It forms the male M12 A-coded plug face of a sensor (cup 8.2 to 8.5 mm wide and 9 mm deep, with a key), holds four 1 mm pins with 1.7 mm tails on a 5 mm circle, and passes light sideways. From the cup's floor, the barrel's rear end lies 7.5 mm towards the mouth, flat from 9.8 to 10.6 mm diameter; its bore is 9.5 mm to 3.2 mm inwards, then cones to 9.0 mm at 3.8 mm, with 2.2 mm windows centred 2 mm inwards. A board tongue 6.8 x 1.6 mm, one corner cut by 1.0 x 1.8 mm, butts 1.5 mm inwards and must fit one way only; resin is poured in through this part under vacuum, plugging takes 30 N, moulds have no side slides, and 200,000 are made a year.

Clear PA12, entered as PA6 in the program, is moulded round the pins, so they need no separate fixing. It is tough in thin walls; it does swell with water, which the resin bond must bear.

The outside never narrows from nose to lip, so a two-part mould suffices. A 9.1 mm nose seals in the 9 mm bore ahead of the windows. The body tapers up to 9.6 mm under the lip, where it grips the 9.5 mm bore. The cup wall between is 0.6 mm. The 10.6 mm lip takes the 30 N on the barrel's end, at 2.3 MPa.

A skirt with a 7.4 mm bore lines the windows and surrounds the tongue. Three ribs, 1.5 mm high, stand in it; only the board's cut corner clears the one beside it. Two 1 mm holes through the floor serve as resin inlet and vent.

The model, in CadQuery:

```python
"""Plug insert. The origin is the middle of the cup's floor; the key points to +y."""

from math import radians, tan
import cadquery as cq

LENGTH = 50
DRAFT, LEAST_DRAFT = tan(radians(1)), tan(radians(0.7))
ROOT_R = 0.2  # the moulding's inside corners
TIGHT = 0.1  # both press seats over their bores, on diameter
BARREL_AT, BARREL_L = 0.5, 48
BORE = 9
PLUG_BORE = 9.5
STEP_L = 0.6
LIP_D, LIP_EDGE = 10.6, 0.25
LIP_L = LENGTH - BARREL_AT - BARREL_L
CUP_D, CUP_DEPTH, KEY_W, KEY_R, KEY_L = 8.2, 9, 1.1, 3.3, 8.5
FLOOR_T, SKIRT_L, SKIRT_BORE = 1.5, 4, 7.4  # the skirt lines the windows
NOSE_L, NOSE_LEAD, NOSE_TIP_D = 2, 0.4, 8.8  # one press seat; the other lies under the lip
RIBS, RIB_R, RIB_W, RIB_H = 3, 2.7, 0.7, 1.5  # they bar the board's three wrong turns
PORT_D, PORT_R = 1, 1.8  # resin inlet and vent
CUP_AT = LENGTH - CUP_DEPTH
PINS, PIN_D, PIN_CIRCLE, PIN_TURN, PIN_L, PIN_OUT = 4, 1, 5, 45, 15, 7
TAIL_D, TAIL_L, TAIL_CONE, PIN_ROUND = 1.7, 7.5, 0.5, 0.4  # the tails straddle a board of up to 1.8
WAIST_D, WAIST_W, WAIST_Z = 1.4, 0.5, 6.75  # keys the pin in the floor
PIN_AT = CUP_AT + PIN_OUT - PIN_L


def make_contact_pin():
    return (
        cq.Workplane("XZ")
        .polyline([
            (0, 0), (TAIL_D / 2, 0),
            (TAIL_D / 2, WAIST_Z), (WAIST_D / 2, WAIST_Z),
            (WAIST_D / 2, WAIST_Z + WAIST_W), (TAIL_D / 2, WAIST_Z + WAIST_W),
            (TAIL_D / 2, TAIL_L), (PIN_D / 2, TAIL_L + TAIL_CONE),
            (PIN_D / 2, PIN_L), (0, PIN_L),
        ])
        .close()
        .revolve(360, (0, 0, 0), (0, 1, 0))
        .faces("<Z or >Z").edges().fillet(PIN_ROUND)
    )


seat, nose = (PLUG_BORE + TIGHT) / 2, (BORE + TIGHT) / 2
shoulder, rim = CUP_DEPTH - LIP_L, -FLOOR_T - SKIRT_L
step = rim + NOSE_L + STEP_L
pin = make_contact_pin().val()

plug = (
    cq.Workplane("XZ")
    .polyline([
        (0, 0), (0, -FLOOR_T), (SKIRT_BORE / 2, -FLOOR_T), (SKIRT_BORE / 2 + DRAFT * SKIRT_L, rim),
        (NOSE_TIP_D / 2, rim), (nose, rim + NOSE_LEAD), (nose, rim + NOSE_L),
        (seat - LEAST_DRAFT * (shoulder - step), step), (seat, shoulder), (LIP_D / 2, shoulder),
        (LIP_D / 2, CUP_DEPTH), (CUP_D / 2 + LEAST_DRAFT * CUP_DEPTH, CUP_DEPTH), (CUP_D / 2, 0),
    ])
    .close()
    .revolve(360, (0, 0, 0), (0, 1, 0))
)
plug = plug.faces(">Z").edges().fillet(LIP_EDGE)
plug = (
    plug.faces("|Z")
    .filter(lambda f: abs(f.Center().z) < FLOOR_T + ROOT_R)  # both sides of the floor
    .edges()
    .fillet(ROOT_R)
)

rib_l = nose - RIB_R - ROOT_R
ribs = (
    cq.Workplane("XY", origin=(0, 0, -FLOOR_T))
    .polarArray(RIB_R + rib_l / 2, 90, 180, RIBS)
    .slot2D(rib_l, RIB_W)
    .extrude(-RIB_H, taper=1)
)
key = (
    cq.Workplane("XY")
    .moveTo(-KEY_W / 2, KEY_R + KEY_W / 2)
    .threePointArc((0, KEY_R), (KEY_W / 2, KEY_R + KEY_W / 2))
    .lineTo(KEY_W / 2, KEY_R + KEY_W)
    .lineTo(-KEY_W / 2, KEY_R + KEY_W)
    .close()
    .extrude(KEY_L, taper=0.6)
)
ports = (
    cq.Workplane("XY")
    .pushPoints([(0, PORT_R), (0, -PORT_R)])
    .circle(PORT_D / 2)
    .extrude(-FLOOR_T)
)
pins = (
    cq.Workplane("XY", origin=(0, 0, PIN_AT - CUP_AT))
    .polarArray(PIN_CIRCLE / 2, PIN_TURN, 360, PINS)
    .eachpoint(lambda loc: pin.moved(loc), True)
)

result = plug.union(ribs).union(key).cut(ports).cut(pins)
```
